In a robot's track suspension, a rocker with two small wheels hangs on a swinging arm. This part is one of the arm's two sides. A level shock absorber pushes on the arm's upper end.

Positions are from the arm's pivot, x towards the rocker and y up, as the robot stands.

- Pivot: a bronze bush, 20 mm outside, pressed in.
- Rocker pin at (90, -32) and shock pin at (46.5, 42), both with 10.9 mm ends that must line up the two sides.
- The rocker's stop pin, held by an M6 screw, at (90, -52).
- A fixed 16 mm frame pin at (46, 0) has to limit the swing to 3.5 degrees down and 9 degrees up.
- Room across: 7 mm, of which the bush's flange takes 1.6 mm.
- Worst load: 2.3 kN upward at the rocker pin, on each side, against the stop.
- Wet grit. 1,600 a year.

Three pins at fixed points make this a bell crank, and a flat plate joins them best.

The 7 mm gap, less the flange, allows 5 mm of plate with 0.4 mm of side play. S355 is laser-cut to a rounded triangle. The bush seat and both 11 mm pin holes are then drilled and reamed in one jig, since they line up the pair. The stop pin's hole stays a plain 6.6 mm clearance hole.

The frame pin runs in a curved slot, 16.6 mm wide at 46 mm radius, whose ends are the stops. No extra bumper is needed. At the upper stop the arm has swung 9 degrees, which puts the rocker pin 94 mm out from the pivot. The frame pin's force is then 2,300 x 94 / 46 = 4,700 N, which is 59 MPa on the slot's end.

The outline keeps broad bands of metal above and below the slot. The plate is tumbled and zinc-plated, with the seats masked.

The part in build123d (millimetres):

```python
"""Bogie arm."""

from math import degrees
from build123d import *

CLEAR = {3: 3.4, 4: 4.5, 5: 5.5, 6: 6.6, 8: 9.0, 10: 11.0}  # clearance holes, ISO 273
PLATE = 5
PIN_D = 16
SPIGOT_D = 11
CORNER_R = 4
BOGIE_REACH, BOGIE_LEVER, BOGIE_STOP_R = (90, -32), (46.5, 42), 46  # lever and stop
BOGIE_DROOP, BOGIE_BUMP = -3.5, 9  # from where it stands
BOGIE_ARM_EDGE = [(-22, -8), (0, -19), (25, -27), (68, -50), (77, -65), (90, -60), (105, -63), (109, -45), (102, -26), (57, 56), (35, 56), (-22, 10)]
ROCKER_STOP_R = 20
BUSH_D = 20


def outline(points, radius=0, plane=Plane.XY):
    """A closed outline with rounded corners."""
    area = sum(a[0] * b[1] - a[1] * b[0] for a, b in zip(points, points[1:] + points[:1]))
    with BuildSketch(plane) as sketch:
        Polygon(*(points if area > 0 else points[::-1]), align=None)
        if radius:
            fillet(sketch.vertices(), radius)
    return sketch.sketch


def curved_slot(radius, start, end, width):
    """The track of a pin that swings about the origin."""
    with BuildSketch() as sketch:
        SlotArc(Edge.make_circle(radius, start_angle=start, end_angle=end), width)
    return sketch.sketch


ROCKER_STOP = (BOGIE_REACH[0], BOGIE_REACH[1] - ROCKER_STOP_R)
SLOT_PLAY = 0.6


def stop_slot(radius, start, end, pin):
    """A curved slot with play at its sides, whose ends stop the pin at these angles."""
    short = degrees(SLOT_PLAY / 2 / radius)
    return curved_slot(radius, start + short, end - short, pin + SLOT_PLAY)


with BuildPart() as part:
    with BuildSketch():
        add(outline(BOGIE_ARM_EDGE, 1.5 * CORNER_R))
        add(stop_slot(BOGIE_STOP_R, -BOGIE_BUMP, -BOGIE_DROOP, PIN_D), mode=Mode.SUBTRACT)
    extrude(amount=PLATE)
    for d, spots in ((BUSH_D, [(0, 0)]), (SPIGOT_D, [BOGIE_REACH, BOGIE_LEVER]), (CLEAR[6], [ROCKER_STOP])):
        with Locations(*spots):
            Hole(d / 2)

result = part.part
```
